The long gap between a bearing block's leg and its rail must be closed from below against dust and oily mist, with little drag. The seal for it is carried by a steel strip 0.5 mm thick, whose top lies 5.7 mm above the rail's foot and whose inner edge is 9.75 mm from the rail's middle. The rail's side there slopes at 45° and is 8.3 mm from the middle at that height. A plastic bar hangs above, its underside at 6.7 mm, and its sloping neck comes down to the strip at 10.9 mm. The seal has to meet rubber at both ends, on plates 63 mm apart. Volume: 200,000 a year.

The strip cannot touch the rail, so a rubber edge bridges the gap, which is 1.45 mm wide at the strip's top face. NBR withstands the oil, and moulding it onto the strip does away with clips and a separate gluing step. The steel must first be cleaned and coated with a bonding agent where the rubber goes, as NBR does not hold on bare steel.

The lip is 0.9 mm thick at the strip's inner edge, which leaves 0.1 mm below the plastic bar. Toward the rail it thins to 0.3 mm over 1.3 mm. The thin edge bends easily, and it has 0.7 mm of room above it when the rail's slope pushes it upward.

Its tip overlaps the slope by up to 0.25 mm, measured square to it, so it stays in contact when the strip sits slightly off. It bonds to the steel over the inner 0.75 mm.

At 63 mm the rubber is 0.4 mm longer than its strip and meets the seals at both ends.

CAD program (build123d, mm):

```python
"""Bottom lip."""

import math
from build123d import *

WAIST_X, WAIST_LOW_Z = 6.7, 7.3
BODY_LOW_Z = 4.6
BODY_L = 47
CAP_T = 8
LIP_SQUEEZE = 0.25
LOW_HEAD_H = 0.6
STRIP_T = 0.5
STRIP_Z = BODY_LOW_Z + LOW_HEAD_H + STRIP_T
BEAD_L = BODY_L + 2 * CAP_T  # the rubber meets both end seals
BEAD_X, BEAD_T, BEAD_TIP, BEAD_WEDGE = 10.5, 0.9, 0.3, 1.3  # the rubber on the strip


def bottom_lip_section():
    """The slope of the rail's foot bends its tip upward."""
    top, edge = STRIP_Z + BEAD_T, STRIP_Z + BEAD_TIP
    tip_x = WAIST_X + WAIST_LOW_Z - STRIP_Z - LIP_SQUEEZE * math.sqrt(2)
    with BuildSketch() as section:
        Polygon((tip_x, STRIP_Z), (BEAD_X, STRIP_Z), (BEAD_X, edge), (BEAD_X - BEAD_T + BEAD_TIP, top),
                (tip_x + BEAD_WEDGE, top), (tip_x, edge), align=None)
    return section.sketch


with BuildPart() as lip:
    with BuildSketch(Plane.XZ):
        add(bottom_lip_section())
    extrude(amount=BEAD_L / 2, both=True)

result = lip.part
```
